A sheet-metal shield covers each cylinder of a waste grab. Its foot needs fixing to the oil tank at both sides, and this bracket does it. Yearly need: 480.

Measure in the plane of the shield's side plate, from the top corner of the shield's sloping front sheet: x down that sheet's side edge, y toward the tank. The side plate runs along this edge, but starts only at x = 100. The side plate is 5 mm thick and is held by two M12 × 20 bolts, at (556, 278) and (630, 296), put in from outside. The bracket lies flat against its inner face. The tank's wall, 12 mm thick, crosses this plane on the line through (490, 361) and (700, 462). The deck's rim stands out just above the first of these points, so stay below it.

The shield weighs 17 kg and gets knocked by falling waste. Allow 2 kN at the bolts in any direction. The shield comes off for service, with no access to the back of the bracket.

Nobody can hold a nut behind this bracket, so the bracket itself takes the threads. A 20 mm bolt through a 5 mm side plate leaves 15 mm of thread, and that sets the plate: 15 mm S355, laser cut flat, then tapped M12 twice.

Its outline is a four-sided plate. The foot starts at the first given point and runs 122 mm down the tank's wall, where it is welded. The outer edge runs parallel to the line of the bolts within a degree and lies 29 mm from both. The two outer corners are rounded by 15 mm.

The worst knock comes from the side, across the plate. With the farther bolt 119 mm from the wall, 2,000 × 119 / (122 × 15² / 6) = 52 MPa at the foot. Nothing is bent, and the flat plate can be turned over for the other side of the shield.

The part in build123d (millimetres):

```python
"""Shield bracket."""

import math
from build123d import *

M12 = (12, 1.75, 10.2)


def sin(angle):
    return math.sin(math.radians(angle))


def cos(angle):
    return math.cos(math.radians(angle))


def outline(corners):
    """A polygon; a third number rounds that corner."""
    with BuildSketch() as shape:
        Polygon(*[c[:2] for c in corners], align=None)
        for x, y, *radius in corners:
            if radius:
                fillet(shape.vertices().sort_by_distance((x, y, 0))[0], radius[0])
    return shape.sketch


TANK_FACE = 445
SHIELD_R, SHIELD_Z, SHIELD_LEAN, SHIELD_L, SHIELD_TOP_W, SHIELD_FOOT_W, SHIELD_T = 556, 2156, 26, 655, 104, 274, 5
SHIELD = Plane(origin=(SHIELD_R, 0, SHIELD_Z), x_dir=(sin(SHIELD_LEAN), 0, -cos(SHIELD_LEAN)), z_dir=(cos(SHIELD_LEAN), 0, sin(SHIELD_LEAN)))
SHIELD_SPLAY = math.degrees(math.atan((SHIELD_FOOT_W - SHIELD_TOP_W) / 2 / SHIELD_L))
CHEEK_BOLTS, BRACKET_T, BRACKET_FOOT = [(556, 278), (630, 296)], 15, (490, 600)


def cheek_place(side, inward):
    """A plane along one side edge of the shield's front sheet, so far inside that edge: x down the edge, y toward the tank."""
    along, across = Vector(cos(SHIELD_SPLAY), side * sin(SHIELD_SPLAY)), Vector(-side * sin(SHIELD_SPLAY), cos(SHIELD_SPLAY))
    return SHIELD.location * Plane(origin=Vector(0, side * SHIELD_TOP_W / 2) - across * side * inward, x_dir=along, z_dir=across).location


def at_tank(x):
    return x, ((cheek_place(1, SHIELD_T) * Pos(x, 0)).position.X - TANK_FACE) / cos(SHIELD_LEAN)
(x0, y0), (x1, y1) = CHEEK_BOLTS
with BuildPart() as bracket:
    extrude(outline([at_tank(BRACKET_FOOT[0]), (x0 - 22, y0 - 35, 15), (x1 + 40, y1 - 20, 15), at_tank(BRACKET_FOOT[1])]), amount=BRACKET_T / 2, both=True)
    with Locations(*CHEEK_BOLTS):
        Hole(M12[0] / 2)

result = bracket.part
```
